Hydraulic oil has to get from a port low on a machine's column to a block on its top. Both ends are cutting-ring unions for 10 mm tube and face outward, along −x. The tube's end stops 14 mm from each seat, and the union nut covers the first 30 mm.

With the lower seat as datum (x = 0 is the column's side, y to the rear, z up), the upper seat is at x 29, y −116, z 1131. Below z = 1000 a moving slide sweeps all the space forward of y = −40, and also all the space further out than x = −110.

Working pressure is 35 bar, 40 at the relief valve, and flow is 21 l/min. Forty a year.

Both ends are fixed and nothing between them moves, so a rigid bent tube does the job. Standard 10 × 1 mm steel tube has an 8 mm bore: 21 l/min flows at 7.0 m/s, which is fast but loses only about 2 bar on the way, and 40 bar stresses the wall by 4 × 8 / 2 = 16 MPa.

The long run goes straight down at x = −65, y = 0, behind the moving slide. That distance comes from the lower union: 30 mm of nut plus a 20 mm bend radius needs at least 50, so the nut grips straight tube.

That is too little for a cutting ring. The nut must slide back for assembly and inspection, which takes twice its length, 31 mm, of straight tube from the tube's end; a corner at 50 would leave 16. So both corners next to the unions lie 14 + 31 + 20 = 65 mm from their seats: the long run at x = −65, and the rise from the upper port at x = −36. The slide clears the tube by 40 mm on the outside and 35 in front.

Without support the long run would hang free for about 1.2 m, twice what is usual for 10 mm tube, and vibration could crack it at the unions. One clip halfway down would still leave 0.8 m of tube up to the upper union, so two rubber-lined clips hold it, at z = 400 and 900, and no stretch is longer than 0.5 m. A clip's foot lies 7 mm inward of the tube's axis, and its screw 13 mm in front. The column's designer is asked for two posts to suit: 16 mm thick and 65 − 7 = 58 long, on the column's side at y = −13, each with an M5 thread in its end. They stand 19 mm clear of the slide.

From the upper port the tube rises to z = 1200, turns to the rear and drops. That takes four bends, all of 20 mm radius, so one bending tool makes them. It is painted afterwards.

The part in CadQuery (millimetres):

```python
"""Lift tube, in the machine's coordinates: the lower seat, the brief's datum, lies at (-544, 310, 820)."""

import math

import cadquery as cq

COLUMN_X = -372
COLUMN_HALF = 172
COLUMN_TOP = 1925
LIFT_Y = 194
PORT_Z = (COLUMN_TOP + 26, 2222)
TUBE_D = 10
TUBE_CORNER = 65  # from a union's seat to the nearest corner: leaves 31 of straight tube, twice the nut's length
TUBE_X, TUBE_ENDS = COLUMN_X - COLUMN_HALF - TUBE_CORNER, [(310, 820), (350, 820)]  # y and z at which the tubes enter the column
TUBE_STOP = 14
GAUGE_X = -492
GAUGE_BLOCK = (46, 60)


def rounded_path(points, radius):
    edges, start = [], points[0]
    for before, corner, after in zip(points, points[1:], points[2:]):
        back = (before - corner).normalized()
        ahead = (after - corner).normalized()
        setback = radius / math.tan(back.getAngle(ahead) / 2)
        bend_start, bend_end = corner + back * setback, corner + ahead * setback
        edges.append(cq.Edge.makeLine(start, bend_start))
        edges.append(cq.Edge.makeTangentArc(bend_start, back * -1, bend_end))
        start = bend_end
    edges.append(cq.Edge.makeLine(start, points[-1]))
    return cq.Wire.assembleEdges(edges)


def bent_tube(points, d, wall, radius):
    points = [cq.Vector(*p) for p in points]
    return (
        cq.Workplane(cq.Plane(origin=points[0], normal=points[1] - points[0]))
        .circle(d / 2)
        .circle(d / 2 - wall)
        .sweep(rounded_path(points, radius), transition="transformed")
    )


def down_the_column(y, z):
    return [(TUBE_X, y, z), (COLUMN_X - COLUMN_HALF - TUBE_STOP, y, z)]


def lift_tube_path():
    x, (y, z) = GAUGE_X - GAUGE_BLOCK[0] / 2, TUBE_ENDS[0]
    return [(x - TUBE_STOP, LIFT_Y, PORT_Z[0]), (x - TUBE_CORNER, LIFT_Y, PORT_Z[0]), (x - TUBE_CORNER, LIFT_Y + 45, 2020), (TUBE_X, y, 2020), *down_the_column(y, z)], TUBE_D, 1, 20


result = bent_tube(*lift_tube_path())
```
